When the front door of an equipment cabinet is shut, a cam on its handle turns behind this part, which is fixed to the door post and holds the door against a hand pulling at it; 800 are needed a year. Take the post's front face and the height of the handle's spindle as datum: the part sits on the side of the post that faces the opening, where a flange reaches 14 mm back, and the cam, 3 mm thick and 14 mm high, crosses there at a slant of 8°, its front face 16.2 to 16.7 mm ahead of the post. The cam lies level when locked and swings upward through 90° to release; the hollow door leaves 30 mm free ahead of the post.

The cam arrives from above and must then be held from the front, so the part is a flat hook with a slot open at the top. It is laser-cut from 3 mm S235 and needs no bend, since the post's flange already stands in the right plane. The rear 14 mm of the plate lies on that flange and is welded there.

The slot's front edge is 16.8 mm ahead of the post. The slanting cam clears it by 0.1 mm at one face of the plate and 0.6 mm at the other, so it turns in freely and the shut door has little play. Behind the cam the slot is open to 8 mm from the post, about 5 mm of spare room. Its floor is 8 mm below the spindle's height, 1 mm under the cam's lower edge.

The hook's finger is 7.2 mm wide and ends 24 mm ahead of the post, inside the hollow of the door. Chamfers of 2.5 mm at the top lead the cam in.

The part in CadQuery (millimetres):

```python
"""Keeper."""

import cadquery as cq

POST_RETURN = 14
CAM_W = 14
KEEPER_T, KEEPER_HOOK = 3, (-24, -16.8)


def block(x, y, z):
    return cq.Workplane("XY", origin=(x[0], y[0], z[0])).box(
        x[1] - x[0], y[1] - y[0], z[1] - z[0], centered=False
    )


keeper = (
    block((-KEEPER_T, 0), (KEEPER_HOOK[0], POST_RETURN), (-24, 8))
    .cut(block((-KEEPER_T, 0), (KEEPER_HOOK[1], -8), (-CAM_W / 2 - 1, 8)))
    .edges("|X and >Z")
    .chamfer(2.5)
)

result = keeper
```
